Design the body of a hand-operated dividing head that stands on its base or, strapped down, on its back among chips and coolant, with 50 kg centred 133 mm ahead of its front face. From base, centreline and front face, the spindle axis lies 125 ± 0.05 mm up; its 1:4 cone starts 82 mm wide at 2 mm, its 70 mm journal runs from 28 to 62 mm, then ratchet parts sweep 168 mm up to a 197 mm cover at 120 mm. Radial 18 mm bores take a plunger from the right at 80 mm and a brake pad from the left at 15 mm; 25 mm clamp shoes drop in 43 mm left, at 42 mm; 18 mm keys and M16 bolts share the centreline, a lever swings above the axis from 145 mm back, and 1,000 a year may each be 240 mm long and weigh 40 kg.

Spindle, plunger and clamp need one body that keeps them in line whichever way up it stands. I choose cast iron, sand cast with a core and stress relieved before the fine machining. At hand speed the iron can be the bearing itself, so cone and journal are bored straight into it.

A 108 mm boss leaves 19 mm of iron round the journal, and ribs tie it to side walls of 23 mm. The 184 mm room leaves 8 mm above the sweeping parts. The outer block is 8.7 litres and room and bores take about 3.8, so 4.9 x 7.2 = 35 kg.

Key groove and open bolt slots lie in one line under the base. The back face, at 165 mm, is only 135 mm high, so the lever swings over it. Side pockets give the straps a ledge 23 mm thick. Beside the cover's recess they leave 6 mm of wall, so straps mustn't push sideways.

The model, in FreeCAD:

```python
"""Housing."""

from math import acos, cos, degrees, radians, sin

import FreeCAD as App
import Part
from FreeCAD import Vector

CENTRE = 125
WIDTH, HEIGHT, DEPTH = 230, 240, 137
TOP_CHAMFER, EDGE = 9, 1.5
FOOT_LENGTH, FOOT_HEIGHT = 48, 22
BACK, BACK_HEIGHT = 165, 135  # the face that it stands on with the spindle upright
T_SLOT = 18  # table slot 18 for M16 bolts
FRONT_BOLT_Y = -31
REAR_BOLT_Y, SEAT_WIDTH, SEAT_Y = 150, 52, 134
STRAP_Y, STRAP_Z, STRAP_LENGTH, STRAP_WIDTH, STRAP_DEPTH = 130, 99, 64, 24, 10
ROOM, ROOM_RADIUS, ROOM_FILLET = 184, 16, 5  # cored room
WALL_Y, RIB_Y, BOSS_Y, ROOM_Y, COVER_Y = 22, 60, 62, 104, 120
BOSS_D, MOUTH_D, RECESS_D = 108, 172, 198
RIBS = [(-68, -24, -56, 92), (8, 24, 0, 92), (8, 60, 78, 92), (-92, 92, -18, 18), (-28, 28, -92, 0)]  # left, right, low, high from the axis
PAD_AT, PAD_D = (6, -64), 40  # seat of the holding pawl
GUIDE_X, GUIDE_Y, GUIDE_WIDTH = 60, 98, 36  # boss round the plunger
MARK_Z, MARK_LENGTH = 219, 9  # the line that the dial is read against
GAUGE_POST = (-59, 22)
RIGHT_EYE = (47, 52)
PLUG_M = 12
LEFT_EYE, EYE_BOSS = (-78, 88), (-66, 76, 82)  # the line between the eyes passes over the centre of mass; corner of the boss below
OILERS, OILER_D, OILER_LENGTH, OIL_WAY_D = [(16, 43), (-6, 78)], 8, 10, 7.8  # for the bearing and for the ratchet
FEED_R, FEED_D, OIL_GROOVE = 46, 5, (6, 1.5)  # a cross way leads the oil to the spacer, and a groove back along the cone
DRAIN_AT, DRAIN_M, DRAIN_PITCH, DRAIN_PLUG, DRAIN_DEPTH = (94, 35), 10, 1, 8, 42  # in the left side, at the floor of the room
PLATE_AT = (30, 18)
RIVET_PITCH = 56
RIVET_D = 2
RIVET_LENGTH = 5
KEY_YS = (10, 112)
KEY_GROOVE = 5
GAP = 2
CONE_D, CONE_Y, CONE_TAPER, JOURNAL_D = 82, 28, 0.25, 70
SPACER = (85, 99, 4)
FELT_GROOVE = (112, 124, 2.7)
DRAG_Y = 15
DRAG_D = 18
DRAG_X = 60
DRAG_FITTED = 34
DRAG_TAKE_UP = 3
TICK_D = 1.5
TICK_DEPTH = 0.3
PLUNGER_Y, CAP_D = 80, 22
PLUNGER_D = 18
PLUNGER_END = 96
GUIDE_SCREW_X = 70
CAP_M = 20
CAP_HEAD = 4
CAP_THREAD = 8
CAP_SUNK = 1
PIVOT = (59.5, 30)
PIVOT_M = 6
HEEL_ANGLE = 40
SPRING_ARM = 9
POST_OFF = 18
POST_SHANK = 8
POST_SUNK = 10
HOLD_AT = 241
COVER_CIRCLE = 184
CLAMP_AT = (-43, 42)
SHOE_D = 25
SHOE_LENGTH = 30
SHOE_GAP = 14
SHOE_DROP = 1
RETAINER_Z = 224
RETAINER_M = 8
RETAINER_X = -69
TAP_DRILL = {4: 3.3, 5: 4.2, 6: 5, 8: 6.8, 10: 8.5, 12: 10.2, CAP_M: 18.5}
X, Y, Z = Vector(1, 0, 0), Vector(0, 1, 0), Vector(0, 0, 1)


def polar(radius, angle):
    return radius * cos(radians(angle)), radius * sin(radians(angle))


def bolt_circle(diameter, count, start=0):
    return [polar(diameter / 2, start + 360 * k / count) for k in range(count)]


def on_axis(p, y):
    """The point at y that lies p (across, up) from the spindle's axis."""
    return Vector(p[0], y, CENTRE + p[1])


def turned(points, at, direction):
    """Turned piece with the half section (radius, depth), from a point in a direction."""
    outline = [Vector(r, 0, depth) for r, depth in points]
    piece = Part.Face(Part.makePolygon(outline + outline[:1])).revolve(Vector(0, 0, 0), Z, 360)
    piece.Placement = App.Placement(at, App.Rotation(Z, direction))
    return piece


def drilled(at, direction, d, depth, mouth=None, mouth_depth=0):
    """Blind hole with the drill's point; its mouth is tapped or reamed."""
    top = [(mouth / 2, 0), (mouth / 2, mouth_depth), (d / 2, mouth_depth)] if mouth else [(d / 2, 0)]
    return turned([(0, 0), *top, (d / 2, depth), (0, depth + 0.3 * d)], at, direction)


def tapped(at, direction, m, depth):
    return drilled(at, direction, TAP_DRILL[m], depth + 3, m, depth)


def slot(a, b, d, travel):
    """Slot of width d between the centres a and b, extruded along travel."""
    tip = (b - a).normalize() * (d / 2)
    side = tip.cross(travel).normalize() * (d / 2)
    outline = [Part.LineSegment(a + side, b + side), Part.Arc(b + side, b + tip, b - side),
               Part.LineSegment(b - side, a - side), Part.Arc(a - side, a - tip, a + side)]
    return Part.Face(Part.Wire([c.toShape() for c in outline])).extrude(travel)


def edges_along_y(shape):
    return [e for e in shape.Edges if e.BoundBox.XLength < 0.01 and e.BoundBox.ZLength < 0.01]


def block(left, right, low, high, front, back):
    """Block with its sides measured from the axis."""
    return Part.makeBox(right - left, back - front, high - low, Vector(left, front, CENTRE + low))


def rounded_block(left, right, low, high, front, back, radius):
    """Block with its edges along the spindle rounded."""
    box = block(left, right, low, high, front, back)
    return box.makeFillet(radius, edges_along_y(box))


def heel(out, back):
    """A point of the pawl's heel, from its pivot."""
    return App.Rotation(Z, HEEL_ANGLE).multVec(Vector(out, back, 0))


def pawl_seats(angle):
    """Pivot and spring post of the pawl that works in the notch at this angle."""
    return [App.Rotation(Z, angle).multVec(Vector(*PIVOT, 0) + p) for p in (Vector(0, 0, 0), heel(SPRING_ARM, POST_OFF))]


CONE_END_D = CONE_D - CONE_TAPER * (CONE_Y - GAP)
SHOE_Z = CENTRE - SHOE_GAP / 2 - SHOE_LENGTH
CLAMP_BORE = HEIGHT - SHOE_Z + SHOE_DROP
PLUGS = [GAUGE_POST, RIGHT_EYE, LEFT_EYE]
FEED_ANGLE, FEED_DEPTH = degrees(acos(OILERS[0][0] / FEED_R)), OILERS[0][1] - GAP - FEED_D / 2
DRAG_THREAD = WIDTH / 2 - DRAG_X - DRAG_FITTED + DRAG_TAKE_UP
RIVETS = [(PLATE_AT[0] + side * RIVET_PITCH / 2, PLATE_AT[1]) for side in (-1, 1)]
OIL_WAYS = (HEIGHT - CENTRE - JOURNAL_D / 2 + 8.5, HEIGHT - CENTRE - ROOM / 2 + 2)


def on_left(y, z):
    """On the left side."""
    return Vector(-WIDTH / 2, y, z)


def bore_r(y):
    return (CONE_D - CONE_TAPER * (y - GAP)) / 2


def oil_path():
    """(radius, y) of the cutter that grooves the spacer's seat and the cone."""
    width, depth = OIL_GROOVE
    return [(FEED_R, GAP + depth), *((bore_r(y) + depth - width / 2, y) for y in (GAP + depth, CONE_Y))]


def make_room():
    """The cored room of the housing, between its ribs and bosses."""
    half = ROOM / 2
    pockets = rounded_block(-half, half, -half, half, WALL_Y, RIB_Y, ROOM_RADIUS)
    pockets = pockets.cut(Part.makeCylinder(BOSS_D / 2, RIB_Y - WALL_Y, on_axis((0, 0), WALL_Y), Y))
    for rib in RIBS:
        pockets = pockets.cut(block(*rib, WALL_Y, RIB_Y))
    filleted = []
    for pocket in pockets.removeSplitter().Solids:
        corners = [e for e in edges_along_y(pocket)
                   if min(abs(e.CenterOfMass.x), abs(e.CenterOfMass.z - CENTRE)) < half - ROOM_RADIUS - 1]
        pocket = pocket.makeFillet(ROOM_FILLET + 1, corners)
        filleted.append(pocket.makeFillet(ROOM_FILLET, [e for e in pocket.Edges if e.CenterOfMass.y < WALL_Y + 1]))
    room = rounded_block(-half, half, -half, half, RIB_Y, ROOM_Y, ROOM_RADIUS)
    room = room.makeFillet(ROOM_FILLET, [e for e in room.Edges if e.CenterOfMass.y > ROOM_Y - 1])
    room = room.multiFuse(filleted).removeSplitter()
    for boss in (
        Part.makeCylinder(BOSS_D / 2 - 2, BOSS_Y - RIB_Y, on_axis((0, 0), RIB_Y), Y),
        Part.makeCylinder(PAD_D / 2, BOSS_Y - RIB_Y, on_axis(PAD_AT, RIB_Y), Y),
        rounded_block(GUIDE_X, GUIDE_X + half, -GUIDE_WIDTH / 2, GUIDE_WIDTH / 2, RIB_Y, GUIDE_Y, ROOM_FILLET),
        rounded_block(EYE_BOSS[0] - PAD_D, EYE_BOSS[0], EYE_BOSS[2], EYE_BOSS[2] + PAD_D, EYE_BOSS[1], ROOM_Y, ROOM_FILLET),
    ):
        room = room.cut(boss)
    return room


profile = [(-FOOT_LENGTH, 0), (BACK, 0), (BACK, BACK_HEIGHT), (DEPTH, BACK_HEIGHT), (DEPTH, HEIGHT), (0, HEIGHT),
           (0, FOOT_HEIGHT), (-FOOT_LENGTH, FOOT_HEIGHT), (-FOOT_LENGTH, 0)]
housing = Part.Face(Part.makePolygon([Vector(-WIDTH / 2, y, z) for y, z in profile])).extrude(X * WIDTH)
housing = housing.makeChamfer(EDGE, [e for e in housing.Edges if abs(e.CenterOfMass.x) > 1 and 1 < e.CenterOfMass.z < HEIGHT - 1])

cuts = []
for side in (-1, 1):
    corner = Vector(side * WIDTH / 2, -1, HEIGHT)
    diamond = [corner + v * TOP_CHAMFER for v in (X, Z, -X, -Z, X)]
    cuts.append(Part.Face(Part.makePolygon(diamond)).extrude(Y * (DEPTH + 2)))
cuts.append(make_room())

# spindle seats, felt groove and the recess of the cover
bore = [(0, 0), (SPACER[1] / 2 + 0.25, 0), (SPACER[1] / 2 + 0.25, GAP), (CONE_D / 2, GAP), (CONE_END_D / 2, CONE_Y), (JOURNAL_D / 2, CONE_Y),
        (JOURNAL_D / 2, ROOM_Y - 1), (MOUTH_D / 2, ROOM_Y - 1), (MOUTH_D / 2, COVER_Y), (RECESS_D / 2, COVER_Y), (RECESS_D / 2, BACK), (0, BACK)]
cuts.append(turned(bore, on_axis((0, 0), 0), Y))
felt_inner, felt_outer = [Part.makeCylinder(d / 2, FELT_GROOVE[2], on_axis((0, 0), 0), Y) for d in FELT_GROOVE[:2]]
cuts.append(felt_outer.cut(felt_inner))
cuts.append(slot(Vector(0, 0, MARK_Z - MARK_LENGTH / 2), Vector(0, 0, MARK_Z + MARK_LENGTH / 2), TICK_D, Y * TICK_DEPTH))

# bolt slots, seat of the rear nut, key groove and strap pockets
seat_low = FOOT_HEIGHT - CENTRE
cuts.append(rounded_block(-SEAT_WIDTH / 2, SEAT_WIDTH / 2, seat_low, seat_low + SEAT_WIDTH, SEAT_Y, BACK, T_SLOT / 2 + 1))
for end, bolt_y in ((-FOOT_LENGTH, FRONT_BOLT_Y), (BACK, REAR_BOLT_Y)):
    cuts.append(slot(Vector(0, bolt_y, 0), Vector(0, 2 * end - bolt_y, 0), T_SLOT, Z * FOOT_HEIGHT))
cuts.append(Part.makeBox(T_SLOT, 2 * BACK, KEY_GROOVE, Vector(-T_SLOT / 2, -BACK, 0)))
for side in (-1, 1):
    middle, reach = Vector(side * WIDTH / 2, STRAP_Y, STRAP_Z), Z * ((STRAP_LENGTH - STRAP_WIDTH) / 2)
    cuts.append(slot(middle - reach, middle + reach, STRAP_WIDTH, X * (-side * STRAP_DEPTH)))
for y in KEY_YS:
    cuts.append(tapped(Vector(0, y, KEY_GROOVE), Z, 6, 14))

# plunger bore
for d, depth in ((CAP_D + 0.5, CAP_SUNK + CAP_HEAD), (CAP_M, CAP_SUNK + CAP_HEAD + CAP_THREAD + 3),
                 (TAP_DRILL[CAP_M], WIDTH / 2 - PLUNGER_END), (PLUNGER_D, WIDTH / 2 - GUIDE_X)):
    cuts.append(Part.makeCylinder(d / 2, depth, Vector(WIDTH / 2, PLUNGER_Y, CENTRE), -X))
cuts.append(Part.makeCylinder(3, GUIDE_Y - PLUNGER_Y, on_axis((GUIDE_SCREW_X, 0), PLUNGER_Y), Y))

# left side: drag brake, retainer of the clamp screw and drain
for d, depth in ((CAP_M, DRAG_THREAD), (TAP_DRILL[CAP_M], DRAG_THREAD + 3), (DRAG_D, (WIDTH - JOURNAL_D) / 2)):
    cuts.append(Part.makeCylinder(d / 2, depth, on_left(DRAG_Y, CENTRE), X))
cuts.append(Part.makeCylinder(RETAINER_M / 2 + 0.5, WIDTH / 2 + RETAINER_X, on_left(CLAMP_AT[1], RETAINER_Z), X))
cuts.append(Part.makeCylinder(RETAINER_M / 2, WIDTH / 2 + CLAMP_AT[0], on_left(CLAMP_AT[1], RETAINER_Z), X))
cuts.append(drilled(on_left(*DRAIN_AT), X, DRAIN_M - DRAIN_PITCH, DRAIN_DEPTH, DRAIN_M, DRAIN_PLUG + 3))

# oil for the spacer and the cone
outer, lip, end = [on_axis((r, 0), y) for r, y in oil_path()]
cuts.append(drilled(on_axis(polar(FEED_R, FEED_ANGLE), GAP), Y, FEED_D, FEED_DEPTH))
seat_groove = slot(lip, outer, OIL_GROOVE[0], Y * -OIL_GROOVE[1])
cone_groove = Part.Face(Part.Wire(Part.makeCircle(OIL_GROOVE[0] / 2, lip, Y))).extrude(end - lip)
for groove in (seat_groove, cone_groove):
    cuts.append(groove.rotated(on_axis((0, 0), 0), -Y, FEED_ANGLE))

# holding pawl and cover
pivot, post = [on_axis(p, BOSS_Y) for p in pawl_seats(HOLD_AT)]
cuts.append(tapped(pivot, -Y, PIVOT_M, 14))
cuts.append(drilled(post, -Y, POST_SHANK - 0.2, POST_SUNK + 2, POST_SHANK, POST_SUNK + 1))
for p in bolt_circle(COVER_CIRCLE, 4, 45):
    cuts.append(Part.makeCylinder(3, COVER_Y - ROOM_Y + 1, on_axis(p, COVER_Y), -Y))

# top face
clamp = Vector(*CLAMP_AT, HEIGHT)
cuts.append(Part.makeCylinder(SHOE_D / 2, CLAMP_BORE - 1, clamp, -Z))
cuts.append(Part.makeCylinder(SHOE_D / 2 - 0.25, CLAMP_BORE, clamp, -Z))
cuts.append(Part.makeCone(SHOE_D / 2, SHOE_D / 2 + 1, 1, clamp - Z))
for p in PLUGS:
    cuts.append(tapped(Vector(*p, HEIGHT), -Z, PLUG_M, 22))
for p, depth in zip(OILERS, OIL_WAYS):
    cuts.append(Part.makeCylinder(OILER_D / 2, OILER_LENGTH, Vector(*p, HEIGHT), -Z))
    cuts.append(Part.makeCylinder(OIL_WAY_D / 2, depth, Vector(*p, HEIGHT), -Z))
for p in RIVETS:
    cuts.append(drilled(Vector(*p, HEIGHT), -Z, RIVET_D, RIVET_LENGTH + 1))

for tool in cuts:
    housing = housing.cut(tool)

result = housing.removeSplitter()
Part.show(result)
```
